Design the hub that joins a tilt shaft to a sliding camera cradle. Datum: the shaft's end face, on the axis, z into the shaft.

- **Shaft:** steel, 35 mm outside, bored 29 mm to a depth of 27 mm. The wall there is 3 mm, and a ball bearing sits on it at z = 7 to 12.
- **Gear:** 6 mm thick on the shaft, flush with its end. Two M5 threads lie opposite each other, 25.5 mm from the axis. The M5 x 14 screws must end flush with the gear's far face.
- **Cradle:** two upright rails, 18 mm square and 14 mm apart, clamped to the hub by an M8 stud on the axis. They slide for height but mustn't turn. The clamp washer's 6 mm tongue enters the same gap from the far side.

The 15 kg camera hangs 182 mm from the rails' seat and doubles in a hard stop. Tilt torque peaks at 6.4 N m. The stud is tightened by hand. 100 a year.

The clamp is only hand-tight, so the rails need a wide seat. At double load the moment is 294 N × 0.182 m = 54 N m. On a 64 mm disc the rails bear out to about 31 mm from the axis, so they start to lift when the stud pulls less than 1.7 kN. A smaller disc would need more. With the camera tilted a quarter turn, the rails' own width leaves less than 25 mm, and it takes about 2.2 kN, which is a hard pull by hand.

I turn the hub from 6061-T6 bar and mill a tongue across it. The tongue is 13.9 mm wide and guides the rails with 0.1 mm of play. It is 10 mm high, so it stays 2 mm clear of the washer's tongue.

The gear's screws go through the tongue, with heads sunk 8 mm. That leaves 8 mm to grip and 6 mm for the gear.

A 25 mm spigot enters the shaft. It is bonded, with 0.04 mm of play for the compound, because a press fit would swell the thin wall under the bearing. An 8.5 mm hole passes the stud.

The part in build123d (millimetres):

```python
"""Swing hub. Bonded into the tilt shaft, and drawn against its end by the stud; carries the gear, and its tongue guides the rails."""

import math
from build123d import *

EDGE = 0.5
M5_CLEAR = 5.5
M5_HEAD_BORE = 9
GEAR_T = 6
GEAR_SCREW_ALONG, GEAR_SCREW_ACROSS = 19, 17  # only the radius from these counts here: both screws lie on the tongue's middle line
GEAR_SCREW_R = math.hypot(GEAR_SCREW_ALONG, GEAR_SCREW_ACROSS)
GEAR_SCREW_L = 14  # comes from the tongue's side, and ends flush with the gear's far face
TILT_SOCKET_D = 29
BOND = 0.04  # play for retaining compound: a press would swell the thin shaft under its bearing
HUB_D, HUB_T, HUB_TONGUE_H, HUB_SPIGOT_L, HUB_TONGUE_PLAY = 64, 6, 10, 25, 0.1
STUD_CLEAR = 8.5
RAIL_GAP = 14
HUB_COUNTERBORE = GEAR_T + HUB_T + HUB_TONGUE_H - GEAR_SCREW_L
ON_BASE = (Align.CENTER, Align.CENTER, Align.MIN)
HANGING = (Align.CENTER, Align.CENTER, Align.MAX)


def rims(part, diameter, *heights):
    """The round edges of one diameter, about z, at the given heights."""
    circles = part.edges().filter_by(GeomType.CIRCLE)
    return [e for e in circles if abs(2 * e.radius - diameter) < 1e-4 and any(abs(e.arc_center.Z - z) < 1e-4 for z in heights)]


with BuildPart() as part:
    Cylinder(HUB_D / 2, HUB_T, align=HANGING)
    Cylinder((TILT_SOCKET_D - BOND) / 2, HUB_SPIGOT_L, align=ON_BASE)
    chamfer(rims(part, TILT_SOCKET_D - BOND, HUB_SPIGOT_L) + rims(part, HUB_D, 0), EDGE)
    with BuildSketch(Plane.XY.offset(-HUB_T)):
        Circle(HUB_D / 2)
        Rectangle(HUB_D, RAIL_GAP - HUB_TONGUE_PLAY, mode=Mode.INTERSECT)
    extrude(amount=-HUB_TONGUE_H)
    Hole(STUD_CLEAR / 2)
    with Locations(Plane((0, 0, -HUB_T - HUB_TONGUE_H), x_dir=(1, 0, 0), z_dir=(0, 0, -1))):
        with PolarLocations(GEAR_SCREW_R, 2):
            CounterBoreHole(M5_CLEAR / 2, M5_HEAD_BORE / 2, HUB_COUNTERBORE)

result = part.part
```
